Each slot of a motor's stator has to be closed toward the rotor so that no wire can slip out or touch the steel. The stack is 40 mm long. The slot's mouth is 2.2 mm wide and opens at 26.6 mm from the shaft axis into a space lined with 0.25 mm film. Between the linings that space is 4.4 mm wide at the mouth and widens by 10 degrees on each side. The linings stand 3 mm out of the stack at both ends. The closing piece is pushed in lengthwise together with the wires, which carry up to 560 V, and is later soaked in resin. We use 90,000 a year.

A flat strip would leave a gap along each edge, where a wire could reach the steel. This one is folded into a U. Its back spans the mouth and rests on the steps beside it, and its legs run outward inside the linings to 30 mm radius. They overlap the linings by more than 3 mm, so there is no straight way from wire to steel.

The legs also stiffen the piece, which matters as it is pushed in from the end. For the same reason the polyester is 0.35 mm thick, while the linings are 0.25. The length of 46 mm matches the linings, so the overlap continues beyond the sharp ends of the stack.

Blanks are cut from film on a steel-rule die and folded hot, with an outer bend radius of 0.7 mm.

The model, in OpenSCAD:

```openscad
// Slot wedge.

$fn = 96;

SHEETS = 80;
SHEET_T = 0.5;
SLOTS = 18;
TOOTH_W = 4.4;
SLOT_TOP = 26.6;
// polyester insulation; liners and wedges stand out of the stack
FILM_T = 0.25;
OVERHANG = 3;
// a U whose legs lie inside the liner
WEDGE_T = 0.35;
WEDGE_LAP = 3.4;
STACK = SHEETS * SHEET_T;
SLOT_PITCH = 360 / SLOTS;

function polar(radius, degrees) = radius * [cos(degrees), sin(degrees)];

// The other half of an outline that is even about its first axis.
function flipped(side) =
    [for (i = [len(side) - 1 : -1 : 0]) [side[i][0], -side[i][1], side[i][2]]];

// The points of an arc of radius r that rounds corner p between a and b.
function arc(a, p, b, r) =
    let (
        d1 = (p - a) / norm(p - a),
        d2 = (b - p) / norm(b - p),
        turn = atan2(cross(d1, d2), d1 * d2),
        s = sign(turn),
        centre = p - d1 * r * tan(abs(turn) / 2) + s * r * [-d1[1], d1[0]],
        start = atan2(d1[1], d1[0]) - 90 * s,
        steps = ceil($fn * abs(turn) / 360)
    )
    [for (i = [0 : steps]) centre + polar(r, start + turn * i / steps)];

// An outline through corners [x, y, radius]; radius 0 stays sharp.
module rounded(corners) {
    n = len(corners);
    xy = [for (c = corners) [c[0], c[1]]];
    polygon([
        for (i = [0 : n - 1])
            each corners[i][2] == 0
                ? [xy[i]]
                : arc(xy[(i + n - 1) % n], xy[i], xy[(i + 1) % n], corners[i][2])
    ]);
}

// Half the slot's width at u from the axis: the teeth have parallel sides.
function slot_half(u, inset = 0) =
    u * tan(SLOT_PITCH / 2) - (TOOTH_W / 2 + inset) / cos(SLOT_PITCH / 2);

WEDGE_END = SLOT_TOP + WEDGE_LAP;
COIL_TOP = SLOT_TOP + WEDGE_T;
tip_step = polar(WEDGE_T, 90 - SLOT_PITCH / 2);
WEDGE_TIP = [
    [WEDGE_END, -slot_half(WEDGE_END, FILM_T), 0],
    [WEDGE_END + tip_step[0], tip_step[1] - slot_half(WEDGE_END, FILM_T), 0]
];
WEDGE_BEND = [COIL_TOP, -slot_half(COIL_TOP, FILM_T + WEDGE_T), WEDGE_T];

side = [
    [SLOT_TOP, -slot_half(SLOT_TOP, FILM_T), 2 * WEDGE_T],
    each WEDGE_TIP,
    WEDGE_BEND
];

module wedge() {
    linear_extrude(height = STACK + 2 * OVERHANG)
        rounded(concat(side, flipped(side)));
}

wedge();
```
